A short shaft in a robot's wrist takes 27 N m at peak from a mitre gear to a spur gear, at up to 2,600 rpm in oil. Positions in mm from the mitre gears' meeting point:
- 48 to 68: mitre gear, bore 35, circlip in front, backed at 68; 6 × 6 × 14 key centred at 58. Its teeth push 660 N sideways at 42.
- 72 to 84 and 132 to 144: ball bearings 25 × 47 × 12. The first needs a shoulder, no larger than 32 across.
- 144 to 167: spur gear, bore 25, against the second bearing, circlip outside; same key, centred at 155.5.

Another gear turns within 36 of the meeting point, and a cover begins at 175. One per robot, 1,000 robots a year.

Bearings and gears set nearly every diameter; what remains is to check the 25 mm journal and to order the shoulders. The mitre gear overhangs the first bearing by 36 mm, so 660 N bends the journal with 24 N m: 16 MPa, plus 9 MPa of shear from the torque. 42CrMo4 has ample margin for reversing load, and the shaft is turned from bar with its two keyseats milled.

- It runs from 43 to 171 mm, clear of the gear inside and the cover outside.
- A 40 mm collar backs the mitre gear. Its last millimetre drops to 32 mm, so that it touches only the bearing's inner ring.
- Bearing journals are 25.01 mm for a press fit. The spur gear's seat is 24.98 mm, and the mitre gear's 34.98 mm, so both gears slide on by hand.
- Circlip grooves at 48 and 167 mm have 0.1 mm of end play.

The model, in CadQuery:

```python
"""A5 cross shaft."""

import cadquery as cq

GRIP = 0.01
PLAY = 0.1
CIRCLIP = {25: (23.9, 1.2), 35: (33, 1.5)}  # DIN 471: groove, thickness
SPUR_W = 14
SPUR_Y = 153
LARGE_MITRE = (24, 16, 48, 68, 35)  # teeth, face, front and back from the apex, bore
BEARING_IN = 72
BEARING_OUT = 144


def steps(start, *lands, edge=0.5):
    """A turned contour through lands (diameter, end), rising in z, with its outside corners chamfered."""
    points, z = [], start
    for k, (d, end) in enumerate(lands):
        low, high = (not 0 <= j < len(lands) or d - lands[j][0] > 2 * edge + 0.2 for j in (k - 1, k + 1))
        points += [(d - 2 * edge, z), (d, z + edge)] if low else [(d, z)]
        points += [(d, end - edge), (d - 2 * edge, end)] if high else [(d, end)]
        z = end
    return points


def clip_groove(shaft, z, way):
    """The groove of a circlip that holds a face at z, and lies on the side way of it."""
    d, t = CIRCLIP[shaft]
    low = z if way > 0 else z - t - PLAY
    return cq.Workplane("XY", origin=(0, 0, low)).circle(d / 2 + 7).circle(d / 2).extrude(t + PLAY)


KEY_W, KEY_L = 6, 14  # DIN 6885 A 6 x 6


def keyseat(shaft, middle):
    """A round-ended slot along z, cut from the +x side down to floor."""
    floor = shaft / 2 - 3.5
    return cq.Workplane("YZ", origin=(floor, 0, middle)).slot2D(KEY_L, KEY_W, 90).extrude(12)


SPUR_END = SPUR_Y + SPUR_W
SPUR_KEY, SHAFT_END = (BEARING_OUT + SPUR_END) / 2, SPUR_END + 4
LARGE_KEY = sum(LARGE_MITRE[2:4]) / 2
STUB_FROM = 43
JOURNAL = [(25 + GRIP, BEARING_OUT), (24.98, SHAFT_END)]
A5_CROSS = steps(STUB_FROM, (34.98, LARGE_MITRE[3]), (40, BEARING_IN - 1), (32, BEARING_IN), *JOURNAL)

result = (
    cq.Workplane("XZ")
    .polyline([(0, STUB_FROM), *[(d / 2, z) for d, z in A5_CROSS], (0, SHAFT_END)])
    .close()
    .revolve(360, (0, 0, 0), (0, 1, 0))
    .cut(clip_groove(35, LARGE_MITRE[2], -1))
    .cut(clip_groove(25, SPUR_END, 1))
    .cut(keyseat(35, LARGE_KEY))
    .cut(keyseat(25, SPUR_KEY))
)
```
